- Body of a snap-in rocker switch, with its two terminals, for a 24 V, 100 W instrument: 100 / 24 = 4.2 A.
- Datum: the rocker's axis, level with the panel's outer face.
- Panel: 2 mm thick, cut-out 19.2 high x 12.9 wide, in a recess whose floor is 22.5 x 17.5. The switch is pushed in from the front.
- Rocker: 14.8 long, 10 wide, with 2 mm pivot stubs 11.8 over their ends. It swings 12.5° each way. Its 5 x 5 stem reaches 6.5 behind the axis, and the body must stop it there.
- Contact blade: 5 wide, on a 1 mm pin 8 long, 8.5 behind the datum. Its 3.5 mm arms slope back 20°, and it tips 4° each way onto a terminal. The lower terminal also carries the blade, so the switch is on when the blade lies on the upper one.
- A sprung plunger presses the blade: 2.4 N/mm x 2.9 mm = 7 N.
- Leads: 4.8 mm spade sockets, 7 apart.
- 600 a year.

One moulding does four jobs here: it grips the panel, bears the rocker, stops it and seats the contact blade. It is black nylon 66, formed round the two terminals, and has no glass fibre in it, so that it can bend at the snaps.

The body is 19 x 12.7 mm, 0.2 mm less than the cut-out each way, behind a 21 x 15 mm flange that covers the cut-out's edges. A catch at each end stands 0.5 mm proud and snaps behind the 2 mm panel with 0.05 mm of play, so that no screw or nut is needed.

Over the catches the body is 20 mm long, 0.8 mm more than the cut-out, so with square catches on stiff walls it wouldn't go in. Each catch therefore stands on a tongue that gives: 6 mm of the 1.5 mm end wall, slit free at both sides and from the flange, rooted 9 mm behind the panel's face, with 1 mm of room behind it down to the root. The catch slopes to nothing at its rear edge. Each tongue bends 0.4 mm as the switch goes in, at a strain of 1.5 x 1.5 x 0.4 / 7² = 1.8%, where such nylon bears about 4%.

The rocker turns in 2.06 mm holes in the side walls. Below it is a well for the stem, 7.7 mm long. That follows from the swing: 2 x 6.5 x sin 12.5° + 5 x cos 12.5° = 7.7, so the stem meets a wall at each end of its travel.

The rocker's holes go right through, as no core could leave blind ones with 0.35 mm of wall outside them. A groove 0.3 mm deep leads from the front down to each. The walls then give 0.4 mm a side as the stubs snap in.

The blade's pin is 8 mm long and the well is 5.6 mm wide, so the pin couldn't get into closed holes in the well's sides. It lies in slots there, 1.06 mm wide, open to the front and 8.2 mm over their ends; the plunger holds the pin down in them. The well ends 9.5 mm behind the panel's face, where the blade's tips land after 4°, and 1.5 mm of floor remains below. The terminals leave the back as tabs 4.8 x 0.8 mm and 6 mm long. If they ended at the body's back, they would carry no current. They run on 1.5 mm through the floor and lie bare under the blade's tips. The lower one also has two lugs, folded round the well and bare at the bottoms of the slots, which carry the blade's pin. They end 2.2 mm short of the upper terminal.

The model, in CadQuery:

```python
"""Body of the power switch. X points up, and Z out of the panel to the front."""

from math import cos, radians, sin
import cadquery as cq

ROCKER_SWING = 25
STEM_W = 5
STEM_L = 6.5
BLADE_DEPTH = 8.5
BLADE_ARM = 3.5
BLADE_SLOPE = 20
BLADE_SWING = 8
BLADE_PIVOT_R = 0.5
RAMP = radians(BLADE_SLOPE + BLADE_SWING / 2)
STEM_LEAN = radians(ROCKER_SWING / 2)


def block(length, width, bottom, top):
    return (
        cq.Workplane("XY", origin=(0, 0, bottom))
        .rect(length, width)
        .extrude(top - bottom)
    )


well = 2 * STEM_L * sin(STEM_LEAN) + STEM_W * cos(STEM_LEAN)
floor = BLADE_DEPTH + BLADE_ARM * sin(RAMP) - BLADE_PIVOT_R * cos(RAMP)

# The blade's pin is laid into these from the front
pin_seat = BLADE_DEPTH + BLADE_PIVOT_R
blade_slots = block(2 * BLADE_PIVOT_R + 0.06, 8.2, -pin_seat, 0)

# The lower terminal's lugs pass the well on both sides and end under the pin
lugs = (
    cq.Workplane("XY", origin=(0, 0, -10.5))
    .pushPoints([(-1.5, -3.2), (-1.5, 3.2)])
    .rect(4.8, 0.8)
    .extrude(10.5 - pin_seat)
    .union(block(0.8, 7.2, -10.5, -floor).translate((-3.5, 0, 0)))
)
# Both terminals end bare in the well's floor, under the blade's tips
terminals = (
    cq.Workplane("XY", origin=(0, 0, -17))
    .pushPoints([(-3.5, 0), (3.5, 0)])
    .rect(0.8, 4.8)
    .extrude(17 - floor)
    .union(lugs)
)

# Each catch slopes to its rear edge and stands on a tongue that bends inward
catches = (
    cq.Workplane("XZ")
    .polyline([(-9.5, -5), (9.5, -5), (10, -2.05), (-10, -2.05)])
    .close()
    .extrude(3, both=True)
)
tongues = block(22, 6, -9, -2.05).cut(block(16, 6, -9, -2.05))
tongue_room = block(22, 8, -9, 0).cut(block(14, 8, -9, 0)).cut(tongues)

# The rocker's stubs snap down the grooves into holes that go right through
rocker_pivot = cq.Workplane("XZ").circle(2.06 / 2).extrude(8, both=True)
rocker_grooves = block(2.2, 11, 0, 2)

body = (
    block(21, 15, 0, 2)
    .union(block(19, 12.7, -11, 0))
    .union(catches)
    .union(terminals)
    .cut(block(16, 10.4, -5, 2))
    .cut(block(well, STEM_W + 0.6, -floor, 0))
    .cut(blade_slots)
    .cut(tongue_room)
    .cut(rocker_pivot)
    .cut(rocker_grooves)
)

result = body
```
